An ultrasonic sensor of about 26 g looks forward from the top of a rover's mast, held by a pair of side pieces, one on each side of mast and sensor; with two on a rover, six are needed a year. From the mast's top hole, its second hole is 8 mm lower, and the sensor's two holes are 24 and 40 mm forward at the height of the top one. The holes take slit spring pins for 4.9 mm bores, 23.8 mm long for three layers at 8 mm pitch, with a 6 mm collar, 1.6 mm long, midway between the first two layers and lips that begin 0.7 mm from each end; mast and sensor lug are both 7.8 mm thick, and the sensor's body begins 4 mm above its row of holes; the load is the sensor's weight with driving jolts, outdoors on dry days.

The holes ask for an angle: a long leg forward and one pitch down the mast. Two pins in the mast stop the piece from turning. The sensor's weight at 40 mm gives 0.26 N x 40 / 8 = 1.3 N on them, so stiffness and fit decide, not strength.

I print it flat in ABS as a beam of 7.4 x 7.8 mm section. The 7.4 mm height leaves 0.3 mm under the sensor's body, and the 7.8 mm thickness matches the pins' layers. Seven holes follow the 8 mm pitch, so the sensor can also be pinned nearer the mast.

The holes are drilled to 4.9 mm after printing, because the pins grip only in an accurate bore. A counterbore on each face, 6.2 mm wide and 0.8 mm deep, takes the collar or the pin's lips. Both faces are alike, so one shape serves left and right.

The part in FreeCAD (millimetres):

```python
"""Sensor holder."""

import FreeCAD as App
import Part
from FreeCAD import Vector
from math import dist, sqrt

PITCH = 8
BEAM_WIDE, BEAM_THICK = 7.4, 7.8
PIN_HOLE = 4.9
COUNTERBORE = 6.2
COUNTERBORE_DEEP = 0.8
MAST_Y = -8
SENSOR_Y = MAST_Y - 5 * PITCH


def rod(d, z0, z1, spots=((0, 0),)):
    """Round bosses or holes along Z."""
    return [Part.makeCylinder(d / 2, abs(z1 - z0), Vector(x, y, min(z0, z1))) for x, y in spots]


def stadium(path, wide=BEAM_WIDE):
    """The outline of a beam along a path: up to a corner, then off to the left."""
    foot, corner, tip = [Vector(x, y, 0) for x, y in path]
    r = wide / 2
    k = r / sqrt(2)
    right, up = Vector(r, 0, 0), Vector(0, r, 0)
    inner = corner - right - up
    edges = [
        Part.LineSegment(foot + right, corner + right),
        Part.Arc(corner + right, corner + Vector(k, k, 0), corner + up),
        Part.LineSegment(corner + up, tip + up),
        Part.Arc(tip + up, tip - right, tip - up),
        Part.LineSegment(tip - up, inner),
        Part.LineSegment(inner, foot - right),
        Part.Arc(foot - right, foot - up, foot + right),
    ]
    return Part.Face(Part.Wire([e.toShape() for e in edges]))


def pin_holes(spots):
    """Counterbored holes through one beam's thickness."""
    half = BEAM_THICK / 2
    holes = rod(PIN_HOLE, -half, half, spots)
    for s in (-1, 1):
        holes += rod(COUNTERBORE, s * half, s * (half - COUNTERBORE_DEEP), spots)
    return holes


def on_pitch(path):
    """The hole places along a path: its corners, and each pitch between them."""
    spots = [path[0]]
    for a, b in zip(path, path[1:]):
        long = dist(a, b)
        steps = range(1, int(long / PITCH + 0.01))
        spots += [tuple(p + (q - p) * n * PITCH / long for p, q in zip(a, b)) for n in steps] + [b]
    return spots


SENSOR_HOLDER = [(0, -PITCH), (0, 0), (SENSOR_Y - MAST_Y, 0)]
path = SENSOR_HOLDER

spots = on_pitch(path)
part = stadium(path).extrude(Vector(0, 0, BEAM_THICK))
part.translate(Vector(0, 0, -BEAM_THICK / 2))
for hole in pin_holes(spots):
    part = part.cut(hole)

result = part.removeSplitter()
Part.show(result)
```
